Lower half of an exoskeleton's length-adjustable shank; it carries the ankle. 60 a year, indoor use.

Datum: ankle axis, x up the leg, y fore and aft; z outward from the sliding bar's outer face.

- Bar: 40 × 16 mm, on the inner side; its end comes down to x = 30. A 2 mm wear plate, 72 × 30, lies on it at x = 166.
- Two guide gibs, 80 mm long, centred at x = 166, on side faces 40.2 mm apart; three M6 screws each, 32 mm apart, at z = 13.
- Cam lever at x = 166: M6 stud 20 mm long, needing 10 mm in a nut that starts at z = −4.
- Ankle eye: 26 mm wide over its flanges, outer radius up to 18.3 mm, on an 18 mm pin.
- Two spring adjusters, M10 × 1, at y = ±36, z = 2.5; collars reach x = 52. Each pushes up with as much as 4.4 kN.
- Ankle cover: two M4 screws, x = 38 and 66.
- Foot load: 1,250 N upward at z = −93, from below the ankle to 125 mm ahead.

The foot's load acts 93 mm inboard, so it tries to tilt the ankle pin. I hold the pin on both sides of the eye, in a fork milled from one piece of 7075 plate. Both cheeks are bored in one set-up.

Standing flat, the inner cheek takes 625 + 116,600 / 32.6 = 4,200 N. That bends the 10 mm bridge above the eye to about 123 MPa. The outer bore is 16 mm against 18 in the inner one, so a stepped pin draws up to its shoulder.

Ears out to y = ±45 hold the adjusters in 18 mm of thread. Their underside at x = 56 leaves 4 mm above the collars.

Above them the member is 19.5 mm thick. A 20 mm wide pocket saves weight, gives the cam lever its floor at z = 6, and leaves side walls of 10 mm for the gibs' threads. With the load on the ball of the foot this section sees about 84 + 33 = 117 MPa below the wear plate. The gibs' lowest threads weaken the walls further, so that spot has to be tested.

The part in FreeCAD (millimetres):

```python
"""Lower shank."""

import math
import FreeCAD as App
import Part
from FreeCAD import Vector

SHANK = 420
SLIDE_X = {"thigh": 174, "shank": 254}  # middle of the gibs, from the upper joint
GIB_PITCH = 32
GIB_SCREW_Z = 13
SLEEVE_W, SLEEVE_Z, SLEEVE_FLOOR, SLEEVE_POCKET = 40.2, (0.5, 20), {"thigh": 8, "shank": 6}, 20
LINER = (72, 30, 2)
STIRRUP_Z = (-5, 10)
EYE_Z = (-12, 12)
FORK_Z, FORK_GAP, FORK_HALF, FORK_BRIDGE = -19, (EYE_Z[0] - 1.1, EYE_Z[1] + 1.1), 17, (19, 29)  # the lower shank holds the pin on both sides of the eye
ANKLE_PIN_D = 18
PIN_SEAT = 16
SPRING_Y = 36
SPRING_Z = sum(STIRRUP_Z) / 2
SPRING_EAR = (56, 74)
ADJUSTER_M = 10
HOUSING_X, HOUSING_SCREWS = (22, 122), (38, 66)
CLEAR = {3: 3.4, 4: 4.5, 5: 5.5, 6: 6.6, 8: 9}
X, Y, Z = Vector(1, 0, 0), Vector(0, 1, 0), Vector(0, 0, 1)


def both(v):
    return -v, v


def bore(d, z0, z1, x=0):
    return Part.makeCylinder(d / 2, z1 - z0, Vector(x, 0, z0))


def outline(points):
    """The face inside square corners (x, y, radius)."""
    corners = [Vector(px, py, 0) for px, py, r in points]
    ends, arcs = [], []
    for k, here in enumerate(corners):
        r = points[k][2]
        back = (corners[k - 1] - here).normalize()
        ahead = (corners[(k + 1) % len(corners)] - here).normalize()
        start, end = here + back * r, here + ahead * r
        ends.append((start, end))
        if r:
            middle = here + (back + ahead) * (r * (1 - math.sqrt(0.5)))
            arcs.append(Part.Arc(start, middle, end).toShape())
        else:
            arcs.append(None)
    edges = []
    for k, (start, end) in enumerate(ends):
        if arcs[k]:
            edges.append(arcs[k])
        edges.append(Part.LineSegment(end, ends[(k + 1) % len(ends)][0]).toShape())
    return Part.Face(Part.Wire(edges))


def oblong(xs, ys, r=0):
    return [(xs[0], ys[0], r), (xs[1], ys[0], r), (xs[1], ys[1], r), (xs[0], ys[1], r)]


def about_x(half):
    return half + [(px, -py, r) for px, py, r in half[::-1]]


def prism(points, z0, z1):
    face = outline(points)
    face.translate(Vector(0, 0, z0))
    return face.extrude(Vector(0, 0, z1 - z0))


def block(xs, ys, zs, r=0):
    return prism(oblong(xs, ys, r), *zs)


def lead_in(d, mouth, normal, size=0.5):
    """A chamfer at the mouth of a bore."""
    return Part.makeCone(d / 2, d / 2 + size, size, mouth - normal * size, normal)


def sleeve(link, x, pocket):
    """What a lower member has at its slide: the liner's recess, the cam lever's pocket and the threads for the gibs."""
    return [
        block((x - LINER[0] / 2 - 0.2, x + LINER[0] / 2 + 0.2), both(LINER[1] / 2 + 0.2), (0, LINER[2]), 5.5),
        block(pocket, both(SLEEVE_POCKET / 2), (SLEEVE_FLOOR[link], SLEEVE_Z[1]), 5.5),
        bore(CLEAR[6], 0, SLEEVE_FLOOR[link], x),
    ] + [
        Part.makeCylinder(6 / 2, 2 * SLEEVE_W, Vector(gib_x, -SLEEVE_W, GIB_SCREW_Z), Y)
        for gib_x in (x - GIB_PITCH, x, x + GIB_PITCH)
    ]


x, w, (e0, e1), tip = SHANK - SLIDE_X["shank"], SLEEVE_W / 2, SPRING_EAR, SPRING_Y + 9

shank = prism(about_x([(-FORK_HALF, FORK_HALF, 14), (e0, FORK_HALF, 5.5), (e0, tip, 3), (e1, tip, 3), (e1, w, 5.5), (x + 94, w, 4)]), FORK_Z, SLEEVE_Z[1])

cuts = [
    block((FORK_BRIDGE[1], SHANK), both(SPRING_Y - 9), (FORK_Z, SLEEVE_Z[0])),  # way for the bar
    block(SPRING_EAR, both(tip), (FORK_Z, SPRING_Z - 9)),
    block((-2 * FORK_HALF, FORK_BRIDGE[0]), FORK_GAP, both(tip), 3.5).rotated(Vector(0, 0, 0), X, 90),
]
cuts += sleeve("shank", x, (x - 42, x + 88))
cuts += [
    block((e1 + 8, HOUSING_X[1] - 6), both(SLEEVE_POCKET / 2), (SLEEVE_FLOOR["shank"], SLEEVE_Z[1]), 9),
    block((x + 44, x + 88), both(w - 4), SLEEVE_Z, 5.5),
]
cuts += [bore(4, *SLEEVE_Z, screw_x) for screw_x in HOUSING_SCREWS]
cuts += [
    bore(ANKLE_PIN_D, FORK_Z, FORK_GAP[0]),
    bore(PIN_SEAT, FORK_GAP[1], SLEEVE_Z[1]),
    lead_in(ANKLE_PIN_D, Vector(0, 0, FORK_Z), -Z, size=0.3),
]
cuts += [Part.makeCylinder(ADJUSTER_M / 2, e1 - e0, Vector(e0, y, SPRING_Z), X) for y in both(SPRING_Y)]

for tool in cuts:
    shank = shank.cut(tool)

result = shank.removeSplitter()
Part.show(result)
```
